The ear-muff cushion needs an outer skin: the surface that seals against the wearer's head, over hair and spectacle arms, through a whole shift of sweat.

Work from the face of the hard plate that carries the cushion. It is an oval of 99.8 × 83.8 mm with a 1 mm rounded edge and a 67 × 49 mm opening. A flat film ring (PVC) will close the skin on that side, and soft foam, shaped to suit, will fill it. The ear needs a clear opening of at least 55 × 40 mm.

The band presses with up to 14 N and squeezes the cushion by about 3 mm. Pressure on the head may not exceed 4,500 Pa. Keep the cushion between 10 and 15 mm thick. We make 600,000 a year.

Pressure sets the shape: 14 N / 4,500 Pa asks for 3,110 mm² on the head. A ring 95 × 79 mm outside, with a 65 × 47 mm hole, touches over about 3,200 mm² once it is squeezed 3 mm. That meets the limit at the full 14 N, with little to spare.

The skin is soft PVC film, which wipes clean and welds to the PVC ring behind it. It is vacuum formed from 0.6 mm sheet into a trough 12 mm deep. The walls lean 2° so that it leaves the tool, and the edges on the head's side are rounded to 5 mm, which is kind to the skin and keeps the film from thinning.

A flat flange 1.5 mm wide runs round both edges for the weld. The inner one leaves the ear 62 × 44 mm. Both lie at one level, so a single knife height parts them from the sheet.

The model, in FreeCAD:

```python
"""Cushion skin. Film over the foam, with a weld flange inside and out.

z = 0 is where the flange meets the PVC ring, 0.3 mm off the plate's face; z points to the head.
"""

import math
import FreeCAD as App
import Part
from FreeCAD import Vector

CUP_H = 100
CUP_W = 84
EAR_H = 62
EAR_W = 44
CUSHION_H, CUSHION_T, CUSHION_R = 95, 12, 5
CUSHION_W = CUP_W - CUP_H + CUSHION_H
CUSHION_DRAFT = 2  # the wall doesn't neck in at the plate
FILM, SEAM_W = 0.3, 1.5


def tan(angle):
    return math.tan(math.radians(angle))


def oval(height, width, grow=0, z=0):
    """An upright ellipse, its long axis along y."""
    ellipse = Part.Ellipse(
        Vector(0, height / 2 + grow, z), Vector(-width / 2 - grow, 0, z), Vector(0, 0, z)
    )
    return Part.Wire([ellipse.toShape()])


def oval_loft(height, width, top, grow, top_grow):
    """A drafted oval from z = 0 up to top."""
    return Part.makeLoft(
        [oval(height, width, grow), oval(height, width, top_grow, top)], True, True
    )


def cushion_ring(inset):
    top, draft = CUSHION_T - inset, CUSHION_T * tan(CUSHION_DRAFT)
    ring = oval_loft(CUSHION_H, CUSHION_W, top, -inset, -inset - draft).cut(
        oval_loft(EAR_H, EAR_W, top, SEAM_W + inset, SEAM_W + inset + draft)
    )
    top_face = max(ring.Faces, key=lambda face: face.CenterOfMass.z)
    return ring.makeFillet(CUSHION_R - inset, top_face.Edges)


flange = Part.Face(oval(CUSHION_H, CUSHION_W, SEAM_W)).extrude(Vector(0, 0, FILM))
flange = flange.cut(Part.Face(oval(EAR_H, EAR_W)).extrude(Vector(0, 0, FILM)))

result = cushion_ring(0).fuse(flange).cut(cushion_ring(FILM)).removeSplitter()
Part.show(result)
```
